A speed-setting needle needs a threaded home in the side of an air gripper. Datum: the gripper's side face, positive outward. There is an M6 x 0.5 hole with 5.25 mm of full thread and a floor at -8, where the mouth of a 1.8 mm hole is the needle's seat. A 2.3 mm air passage crosses it, centred at -5, and must stay partly open. A sealing washer, 8 x 6.1 x 0.8, goes on the face. The needle has an M3 x 0.5 thread and a 3.9 mm collar. Its end is flush with your outer face at +3, and from there it may turn one turn out and two in. One turn out, the collar must stop at -1. Its O-ring, 2.5 x 1 on a 2.5 mm groove floor, then works between -2.25 and -3.75 and needs a quarter of squeeze. Tighten with a 7 mm socket, 1 N m. Pressure 7 bar. Need: 20,000 yearly.

The needle must not leave outward, so it enters from the inner end. The 4 mm sealing bore ends at -1 in a step down to the M3 thread, and the 3.9 mm collar stops there.

The 4 mm bore leaves 0.75 mm for the 1 mm cord, the quarter of squeeze asked for. Its mouth opens to 4.7 mm so that the ring enters uncut, and the cylindrical part runs to -4.4, past the middle of the ring at its lowest. M3 thread fills the outer 4 mm.

The nose ends at -5, which leaves the inner 1.15 mm of the air passage open. A relief 5.3 mm across lies under the head, so the thread does not hold it off the washer.

Free-cutting brass C360 is turned with both threads and the bore in one chucking, which keeps needle and seat in line. The 7 mm hexagon and a 0.5 mm slot are milled, then the piece is nickel plated.

The model, in CadQuery:

```python
"""Valve housing. Z points out of the body, whose face is z = 0."""

from math import cos, radians, tan
import cadquery as cq

M3 = (3, 0.5)
M6_FINE = (6, 0.5)
lead_angle = 30  # lead-in where the O-ring is pushed into the bore, and slope of the hexagon's crown
edge_break = 0.3
gasket_thickness = 0.8
housing_flats, housing_corners, housing_head = 7, 7.9, 2.2
driver_slot = 0.5
driver_depth = 0.9
housing_length, housing_neck, housing_relief = 5, 5.3, 0.8  # into the body; the air passage stays open past its nose
nut_length, housing_bore, housing_lead = 4, 4, 0.35
valve_top = gasket_thickness + housing_head


def lead_length(rise):
    return rise / tan(radians(lead_angle))


c, floor = edge_break, valve_top - nut_length
crown = (housing_corners - housing_flats) / 2 * tan(radians(lead_angle))
outline = [
    (M3[0], valve_top), (housing_flats, valve_top), (housing_corners, valve_top - crown), (housing_corners, gasket_thickness),
    (M6_FINE[0], gasket_thickness), (M6_FINE[0], 0), (housing_neck, 0), (housing_neck, -housing_relief), (M6_FINE[0], -housing_relief),
    (M6_FINE[0], c - housing_length), (M6_FINE[0] - 2 * c, -housing_length), (housing_bore + 2 * housing_lead, -housing_length),
    (housing_bore, lead_length(housing_lead) - housing_length), (housing_bore, floor), (M3[0], floor),
]
hexagon = (
    cq.Workplane(cq.Plane(origin=(0, 0, -housing_length), xDir=(0, 1, 0), normal=(0, 0, 1)))
    .polygon(6, housing_flats / cos(radians(30)))
    .extrude(housing_length + valve_top)
)
slot = (
    cq.Workplane("XY", origin=(0, 0, valve_top - driver_depth))
    .box(housing_corners, driver_slot, driver_depth, centered=(True, True, False))
)
housing = (
    cq.Workplane("XZ")
    .polyline([(d / 2, z) for d, z in outline])
    .close()
    .revolve(360, (0, 0, 0), (0, 1, 0))
    .intersect(hexagon)
    .cut(slot)
)

result = housing
```
